This plate closes a welded pedestal and carries a robot arm's base; 400 are needed a year. From its centre, the box below is 776 mm square outside with 10 mm walls, and two 10 mm ribs run across it at ±160 mm. The base stands on top with four M16 × 45 screws on a 276 mm square, through 22 mm feet and 3 mm washers, tightened to 235 N·m from above, and two 12 mm dowels on a 320 mm circle at 45° and 225°. Overturning can pull each screw with a further 11 kN or so. Walls and ribs are welded on before the base is fitted. The robot works indoors, in water mist.

The base needs a flat seat and strong threads on a weldment, so this is S235 plate, plasma cut to 800 mm square. That leaves a 12 mm ledge round the box for the outside fillet weld. The corners have a 20 mm radius.

Thickness follows from the threads. At 235 N·m an M16 screw pulls about 235 / (0.2 × 0.016) = 73 kN. The screw fills 20 mm of the 22 mm plate, where the thread's shear area is roughly π × 16 × 20 × 0.8 = 800 mm², so it sees 91 MPa, below the steel's shear yield of about 130. With 12 mm it would see 152 MPa and yield. Even if overturning's 11 kN came on top in full, the 84 kN would make 105 MPa in the 20 mm of thread.

Welding pulls the plate out of flat. The seat is therefore faced afterwards, and the four M16 threads and two dowel holes are cut in the same clamping. Facing may take up to 2 mm off the plate, which still leaves the screw its 20 mm of thread. The dowel holes are 14 mm deep and blind.

Bare S235 rusts in water mist, so the pedestal is painted, all but the seat and its holes, which the base covers.

CAD program (CadQuery, mm):

```python
"""Top plate."""

import math
import cadquery as cq

DOWELS = {4: 10, 6: 16, 8: 20, 12: 28}  # length by diameter
TOP_SIDE, TOP_THICK, TOP_CORNER = 800, 22, 20
FOOT_PITCH = 276

result = (
    cq.Workplane("XY")
    .rect(TOP_SIDE, TOP_SIDE)
    .extrude(TOP_THICK)
    .edges("|Z")
    .fillet(TOP_CORNER)
)

# M16 taps for the feet
result = (
    result.copyWorkplane(cq.Workplane("XY", origin=(0, 0, TOP_THICK)))
    .rarray(FOOT_PITCH, FOOT_PITCH, 2, 2)
    .hole(16)
)

# Blind dowel holes, reamed to depth above a slightly smaller drilled hole
d, depth = 12, DOWELS[12] / 2
core, end = d - 0.2, depth + 1
spot = 320 / 2 * math.cos(math.radians(45))
seat_dowel = (
    cq.Workplane("XZ")
    .polyline([
        (0, 0),
        (d / 2, 0),
        (d / 2, -depth),
        (core / 2, -depth),
        (core / 2, -end),
        (0.1, -end - 0.3 * core),
        (0, -end - 0.3 * core),
    ])
    .close()
    .revolve(360, (0, 0, 0), (0, 1, 0))
)
for x, y in ((spot, spot), (-spot, -spot)):
    result = result.cut(seat_dowel.translate((x, y, TOP_THICK)))
```
